The ring asked for here holds the glass of a small underwater lamp. Datum: the shoulder of the lamp's body, positive towards the light.

- Body: anodised aluminium, 46 mm across at the shoulder, with an M42 x 1.5 outside thread from 3 to 10.4 mm.
- Glass: 39.5 mm across, seated at 12 mm on the body over an O-ring. Its flat rim is 5 mm thick and 3.5 mm wide. The middle, 32.5 mm across, rises in a dome.
- The ring must press the glass fully onto its seat and leave the dome's light free.
- Water pressure to 12 bar pushes the glass onto its seat and reaches the thread.
- Another lamp's tube leaves 29.5 mm of room from the axis.
- It is unscrewed to change the glass, after years in sea water.
- 60 a year.

The sea itself seats the glass, so the bezel only gives the first squeeze on the O-ring. A light ring will do. I turn it from 6061 tube, the same metal as the body, so the two don't corrode each other.

It runs from 0.3 to 19 mm. The 0.3 mm gap at the shoulder matters: if the ring touched there first, the glass would stay loose. A lip 2 mm thick lies on the rim. Its opening is 34 mm, which clears the dome and still covers 2.75 mm of glass all round.

The outside is 46 mm, flush with the body, and leaves 2 mm of wall over the M42 thread. All of the body's 7.4 mm of thread is engaged, about five turns.

Since that thread stands in sea water, it is hard anodised, cut with room for the coat, and packed with PTFE paste so that it doesn't seize.

A smooth ring, flush with the body, gives no grip to undo it: wet fingers slip. So the outside has a straight knurl, cut 0.4 mm deep at 1 mm pitch, from 1 to 18 mm; that leaves 1.6 mm of wall over the thread. Its ridges lie square to the pull of the hand, and their crests stay flat, 0.2 mm wide, because the hard coat chips off sharp ones. If the hand isn't enough, the strap of a strap wrench passes through the 6.5 mm beside the other lamp's tube.

CAD program (FreeCAD, mm):

```python
"""Low lamp bezel. z runs towards the light; the shoulder of the lamp's body is at z = 15."""

import FreeCAD as App
import Part
from FreeCAD import Vector

GLASS_T = 5
LOW_SEAT = 27
LOW_L = 34
LOW_D = 46
KNURL_Z, KNURL_DEEP, KNURL_RIDGES = (16, 33), 0.4, 144  # a straight knurl of pitch 1, for wet fingers or a strap wrench

# Half of the section, with the inside thread at its major diameter
half_section = [
    (21.2, 15.3),
    (42 / 2, 15.5),
    (42 / 2, 28),
    (40.4 / 2, 28),
    (40.4 / 2, LOW_SEAT + GLASS_T),
    (34 / 2, LOW_SEAT + GLASS_T),
    (34 / 2, LOW_L - 0.5),
    (34 / 2 + 0.5, LOW_L),
    (LOW_D / 2 - 0.8, LOW_L),
    (LOW_D / 2, LOW_L - 0.8),
    (LOW_D / 2, 15.3 + 0.2),
    (LOW_D / 2 - 0.2, 15.3),
]
points = [Vector(r, 0, z) for r, z in half_section]
profile = Part.Face(Part.makePolygon(points + points[:1]))
bezel = profile.revolve(Vector(0, 0, 0), Vector(0, 0, 1), 360)

reach = KNURL_DEEP + 0.05  # just past the outside; there a groove is 0.8 wide, so the ridges keep flat crests of 0.2
root = LOW_D / 2 - KNURL_DEEP
triangle = Part.makePolygon([
    Vector(root, 0, KNURL_Z[0]),
    Vector(root + reach, -reach, KNURL_Z[0]),
    Vector(root + reach, reach, KNURL_Z[0]),
    Vector(root, 0, KNURL_Z[0]),
])
groove = Part.Face(triangle).extrude(Vector(0, 0, KNURL_Z[1] - KNURL_Z[0]))
grooves = [groove.rotated(Vector(0, 0, 0), Vector(0, 0, 1), k * 360 / KNURL_RIDGES) for k in range(KNURL_RIDGES)]
bezel = bezel.cut(grooves)

result = bezel
Part.show(result)
```
